One of the two uprights in the moving stage of a stacker's mast. 300 a year; the same piece should serve left and right. Datum: its lower end and outer face.

- Inside it run the carriage's rollers, 75.7 mm across and 24 wide, 370 mm apart. Each presses with up to 11.4 kN, fore or aft.
- The carriage's 30 mm plastic pads slide on the side wall, centred from 70 to 1,200 mm up.
- Outside, two roller stubs at 60 and 670 mm carry the rail in the fixed mast. Each has a 19.9 mm spigot, 2.5 mm long, and is welded on.
- A head beam lies on top at 1,488 mm.
- A 20 mm axle is slid in from one side at 1,426 mm, 6 mm off the centre line.
- The carriage's cheek passes 45 mm inside the outer face; a wall stands 55 mm in front of the centre line.

The rollers need two flanges and the pads a flat web, which is what rolled mast channel offers. I saw it from 100 x 40 x 12 S355: 76 mm between the flanges leaves the rollers 0.3 mm, and the 40 mm depth stays clear of the cheek.

Raised, the carriage bends the rail above its upper stub with 11.4 x 0.37 = 4.2 kN·m. The section modulus is 46 cm³, so the stress is about 90 MPa.

The stubs sit where the pads slide on the other side of the web. A through hole would cut the pads' track, so the seats are blind: 20 mm across and 3 deep, with a drill point that still leaves 3 mm of web. They only place the stubs; the weld carries the load.

The axle's hole is 25 mm and goes right through, because it lies above the pads' travel. Both rails get it, so there is one part to stock.

CAD program (CadQuery, mm):

```python
"""Inner rail."""

import cadquery as cq

MAST_X = -144
RAIL = (100, 40)
RAIL_WALL = 12
INNER_Z = 90
BEAM_Z = 1578
MAST_ROLLER_Z = (150, 760)
STUB_SPIGOT = 20
SPIGOT_SEAT = 3
DRILL_POINT = 6
SHEAVE_X = -138
SHEAVE_Z = 1516
AXLE_WAY = 25


def channel():
    w, h, t = RAIL[0] / 2, RAIL[1], RAIL_WALL
    return cq.Workplane("XY").polyline([
        (w, 0), (w, h), (w - t, h), (w - t, t),
        (t - w, t), (t - w, h), (-w, h), (-w, 0),
    ]).close()


r = STUB_SPIGOT / 2
seat = (
    cq.Workplane("XY")
    .polyline([(0, 0), (r, 0), (r, SPIGOT_SEAT), (0, SPIGOT_SEAT + DRILL_POINT)])
    .close()
    .revolve(360, (0, 0), (0, 1))
)

rail = channel().extrude(BEAM_Z - INNER_Z)
for z in MAST_ROLLER_Z:
    rail = rail.cut(seat.translate((0, 0, z - INNER_Z)))

# the axle goes in through the far rail, above the pads' travel
axle_way = (
    cq.Workplane("XZ")
    .center(MAST_X - SHEAVE_X, SHEAVE_Z - INNER_Z)
    .circle(AXLE_WAY / 2)
    .extrude(-RAIL_WALL)
)
rail = rail.cut(axle_way)

result = rail
```
